- This eye joins the pull rod of a spring balancer to a fixed crank pin on a robot's shoulder.
- Datum: the pin's centre.
- Spherical bearing: 62 mm outside, its outer race 22 mm wide, centred on the datum. Its inner ring is 28 mm wide and sits between a 48 mm shoulder on the pin and a 56 mm washer.
- Rod: 30 mm in diameter, its end face 80 mm from the datum, with an M20 thread in its end for a stud. The joint is tightened to 100 kN.
- Load: pull of 13 to 45 kN, once per arm stroke, for millions of strokes. The eye turns through about 155° on the pin between the arm's limits.
- The end toward the rod dips 7 mm into a round recess 72 mm across at the end of the stroke.
- Partly shielded inside the arm, with some dust; 800 needed yearly.

The ring round the bearing carries the whole pull. With 13 mm of metal each side and 30 mm of thickness, the stress is 45,000 / (2 × 13 × 30) = 58 MPa on average, low enough for a part that is pulled millions of times. The 30 mm thickness also covers the 22 mm race on both sides. It reaches 1 mm past the inner ring on each side, where the pin's shoulder and the washer fit inside the 62 mm seat. The seat is bored 0.03 mm under size, so the bearing is pressed in.

Toward the rod the eye narrows to an end face 52 mm wide. Its diagonal is √(52² + 30²) = 60 mm, which enters the 72 mm recess freely. Straight, tapering sides lead there from the ring. At the recess's mouth, 7 mm from the end, they are 57 mm apart; the diagonal there is √(57² + 30²) = 64 mm, which still leaves almost 4 mm all round.

The M20 thread is 35 mm deep, and the drill's point stops about 2.5 mm short of the bearing seat. The 100 kN preload is over twice the pull, so the joint stays shut and the stud hardly feels the strokes.

The outline is flat with one bore and one thread, so I mill it from a C45 block and blacken it.

The part in build123d (millimetres):

```python
"""Balancer eye."""

import math
from collections import namedtuple
from types import SimpleNamespace as Sizes
from build123d import *

WAYS = {"x": Vector(1, 0, 0), "y": Vector(0, 1, 0), "z": Vector(0, 0, 1)}
Thread = namedtuple("Thread", "pitch core clear head key sink")
METRIC = {
    3: Thread(0.5, 2.5, 3.4, 5.5, 2.5, 6.5), 4: Thread(0.7, 3.3, 4.5, 7, 3, 8), 5: Thread(0.8, 4.2, 5.5, 8.5, 4, 10),
    6: Thread(1, 5, 6.6, 10, 5, 11), 8: Thread(1.25, 6.8, 9, 13, 6, 14.5), 10: Thread(1.5, 8.5, 11, 16, 8, 17.5),
    12: Thread(1.75, 10.2, 13.5, 18, 10, 20), 16: Thread(2, 14, 17.5, 24, 14, 28), 20: Thread(2.5, 17.5, 22, 30, 17, 40),
    25: Thread(1.5, 23.5, 25.5, 33, 30, 36),  # for cable glands and connectors
}
Bolts = namedtuple("Bolts", "size length grip sink seats fine", defaults=[0])  # seats: where each thread starts, z toward the head; fine: its pitch, if not coarse
Bores = namedtuple("Bores", "d depth seats")


def way(name):
    return WAYS[name[-1]] * (-1 if name[0] == "-" else 1)


def point(axis, level, at=(0, 0)):
    a, b = at[:2]
    return Vector({"x": (level, a, b), "y": (a, level, b), "z": (a, b, level)}[axis[-1]])


def seat(out, level, at=(0, 0), turn=0):
    """A place on a face that looks along out, with its z out of that face."""
    return Plane(point(out, level, at), x_dir=WAYS["y" if out[-1] == "x" else "x"], z_dir=way(out)).location * Rot(0, 0, turn)


def bolts(size, length, grip, out, level, spots, sink=0):
    return Bolts(size, length, grip, sink, [seat(out, level, at) for at in spots])


def bores(d, depth, out, level, spots):
    return Bores(d, depth, [seat(out, level, at) for at in spots])


LEAD_IN = 0.5
CENTRE = [(0, 0)]
EYE_BEARING = (40, 62, 28, 22)
EYE = Sizes(t=30, shank=80)
EYE_OUTLINE = [(-44, -44, 43), (44, -44, 43), (44, 30, 40), (26, EYE.shank, 2), (-26, EYE.shank, 2), (-44, 30, 40)]
EYE_SEAT = bores(EYE_BEARING[1] - 0.03, EYE.t + 1, "+x", EYE.t / 2, CENTRE)
EYE_BOLT = bolts(20, 70, 40, "+z", EYE.shank, CENTRE)
ADD = Mode.ADD
CUT = Mode.SUBTRACT


def wire_through(corners, radii):
    """A closed wire of lines, with each corner rounded by its radius."""
    ends, edges = [], []
    for k, (corner, radius) in enumerate(zip(corners, radii)):
        back, on = (corners[k - 1] - corner).normalized(), (corners[(k + 1) % len(corners)] - corner).normalized()
        half = math.radians(back.get_angle(on)) / 2
        reach = radius / math.tan(half)
        ends.append((corner + back * reach, corner + on * reach))
        crown = corner + (back + on).normalized() * (radius / math.sin(half) - radius) if radius else None
        edges.append([Edge.make_three_point_arc(ends[-1][0], crown, ends[-1][1])] if radius else [])
    return Wire([edge for k, arc in enumerate(edges) for edge in (Edge.make_line(ends[k - 1][1], ends[k][0]), *arc)])


def radii_of(outline):
    return [corner[2] if len(corner) > 2 else 0 for corner in outline]


def sketch(axis, level, outline):
    return Face(wire_through([point(axis, level, corner) for corner in outline], radii_of(outline)))


def slab(axis, start, end, outline, mode=ADD, taper=0):
    """An outline extruded along an axis; with a taper it narrows from start to end."""
    forward = sketch(axis, start, outline).normal_at().dot(WAYS[axis]) * (end - start) > 0
    return extrude(sketch(axis, start, outline if forward else outline[::-1]), abs(end - start), taper=taper, mode=mode)


def sink(profile_of, patterns):
    """Cuts a round hole at each seat of each pattern."""
    tools = []
    for pattern in patterns:
        profile = profile_of(pattern)
        tool = Solid.revolve(sketch("y", 0, [(0, profile[0][1]), *profile] + ([(0, profile[-1][1])] if profile[-1][0] else [])), 360, Axis.Z)
        tools += [tool.moved(at) for at in pattern.seats]
    if tools:
        add(tools, mode=CUT)


def drill_point(d, depth):
    return [(d / 2, -depth), (0, -depth - 0.3 * d)]


def thread_of(pattern):
    coarse = METRIC[pattern.size]
    return coarse._replace(pitch=pattern.fine, core=pattern.size - pattern.fine) if pattern.fine else coarse


def thread_depths(pattern):
    """How deep the thread and its core hole go."""
    pitch = thread_of(pattern).pitch
    return pattern.length - pattern.grip + 2 * pitch, pattern.length - pattern.grip + 4.5 * pitch


def tapped(*patterns):
    def profile(p):
        (thread, depth), core = thread_depths(p), thread_of(p).core
        return [(p.size / 2, 1), (p.size / 2, -thread), (core / 2, -thread), *drill_point(core, depth)]

    sink(profile, patterns)


def bored(*patterns, lead_in=LEAD_IN):
    """Seats with a flat floor and a lead-in."""
    sink(lambda p: [(p.d / 2 + lead_in, 0), (p.d / 2, -LEAD_IN), (p.d / 2, -p.depth)], patterns)


with BuildPart() as eye:
    slab("x", -EYE.t / 2, EYE.t / 2, EYE_OUTLINE)
    bored(EYE_SEAT)
    tapped(EYE_BOLT)

result = eye.part
```
